Background: a free-running track wheel consists of an inner drum, this outer disc and a separate ring that forms the outer running surface. 6,000 discs a year.

Positions along the axle, from the track's inner edge outward:

- The drum's joint face is at 15.5 mm. A 7 mm spigot stands 2 mm proud of it. The drum's own bearing on the axle is centred at 4.9 mm.
- Two 2.2 mm thread-cutting screws come through the drum, 9.6 mm either side of the axis, and reach 23.2 mm.
- The fixed axle is a 4 mm plain bolt. Its head, 7 mm across and 4 mm high, has its underside at 21.15 mm and must not stand out of the wheel.
- The ring, 45 mm outside, is cemented on and spans 25.8 to 30.2 mm.
- Guide horns on the track sweep the space beyond 17 mm radius up to 25.3 mm.
- Radial load up to 20.6 N, which can all fall on the ring. The bore is greased once.

With the load out on the ring, this disc carries the wheel's outer bearing. I put a 4.25 mm bore land, 2.5 mm long, directly under the bolt's head, as far out as the bolt's plain shank allows. If 20.6 N falls on the ring, the land takes 20.6 x 23.1 / 14.6 = 33 N, or 3.3 MPa. Greased ABS should bear that, but its wear needs a test.

A recess 7.6 mm across and 6.4 mm deep hides the head. From the hub the disc flares to a rim 37.4 mm across, and stays clear of the horns. The rim's seat, from 27 to 29.9 mm, takes the ring.

A socket 7.2 mm across centres the disc on the drum's spigot. Two 5 mm bosses reach back to the joint, with 1.7 mm pilot holes 9.5 mm deep, which is more than the screws need. Everything draws along the axle, so the ABS mould needs no side cores. Six small studs decorate the hub.

The model, in CadQuery:

```python
"""Idler disc."""

import cadquery as cq

WALL, ROOT_R = 1.8, 0.5  # of all the wheel mouldings; the radius in their inside corners
SPIGOT_L = 2
TYRE = (25.8, 30.2)
IDLER_BORE, IDLER_LAND = 4.25, 2.8  # drum and disc each bear, greased, on the bolt's plain shank; the rest is drafted
IDLER_SPLIT_Z, IDLER_HUB_R, IDLER_SPIGOT_R = 15.5, 5, 3.5
WELL_AT = 9.6
IDLER_BOSS_D, IDLER_PILOT_D, IDLER_PILOT_L = 5, 1.7, 9.5
DISC_R, DISC_HUB_R, DISC_HUB_Z = 18.7, 7.5, 27.4
DISC_SEAT_Z = 27
HEAD_RECESS_R, HEAD_SEAT_Z = 3.8, 21
STUDS, STUD_AT, STUD_D = 6, 5.7, 1.5

bore, edge, hub_back = IDLER_BORE / 2, TYRE[1] - 0.3, DISC_HUB_Z - WALL - 0.3
socket_r, socket_z = IDLER_SPIGOT_R + 0.1, IDLER_SPLIT_Z + SPIGOT_L + 0.2

section = [
    (bore + 0.1, socket_z), (socket_r, socket_z), (socket_r, IDLER_SPLIT_Z + 0.3), (socket_r + 0.3, IDLER_SPLIT_Z), (IDLER_HUB_R, IDLER_SPLIT_Z),
    (IDLER_HUB_R + 0.4, hub_back), (DISC_HUB_R, hub_back), (DISC_R - WALL, edge - WALL - 0.4), (DISC_R - WALL + 0.1, DISC_SEAT_Z),
    (DISC_R, DISC_SEAT_Z), (DISC_R, edge), (DISC_HUB_R, DISC_HUB_Z - 0.3), (DISC_HUB_R - 0.2, DISC_HUB_Z),
    (HEAD_RECESS_R + 0.15, DISC_HUB_Z), (HEAD_RECESS_R, HEAD_SEAT_Z), (bore + 0.3, HEAD_SEAT_Z), (bore, HEAD_SEAT_Z - 0.3),
    (bore, HEAD_SEAT_Z - IDLER_LAND),
]
disc = (
    cq.Workplane("XZ")
    .polyline(section)
    .close()
    .revolve(360, (0, 0, 0), (0, 1, 0))
    .edges("%CIRCLE")
    .filter(lambda e: abs(e.radius() - (IDLER_HUB_R + 0.4)) < 0.01)
    .fillet(ROOT_R)
)

boss = cq.Solid.makeCone(IDLER_BOSS_D / 2, IDLER_BOSS_D / 2 + 0.15, DISC_SEAT_Z - 0.4 - IDLER_SPLIT_Z)
pilot = cq.Solid.makeCone(IDLER_PILOT_D / 2 + 0.05, IDLER_PILOT_D / 2 - 0.05, IDLER_PILOT_L)
stud = cq.Solid.makeCone(STUD_D / 2, STUD_D / 2 - 0.1, STUD_D / 2)

wells = cq.Workplane("XY", origin=(0, 0, IDLER_SPLIT_Z)).polarArray(WELL_AT, 0, 360, 2)
studs = cq.Workplane("XY", origin=(0, 0, DISC_HUB_Z)).polarArray(STUD_AT, 0, 360, STUDS)

result = (
    disc
    .union(wells.eachpoint(lambda loc: boss.moved(loc)))
    .cut(wells.eachpoint(lambda loc: pilot.moved(loc)))
    .union(studs.eachpoint(lambda loc: stud.moved(loc)))
)
```
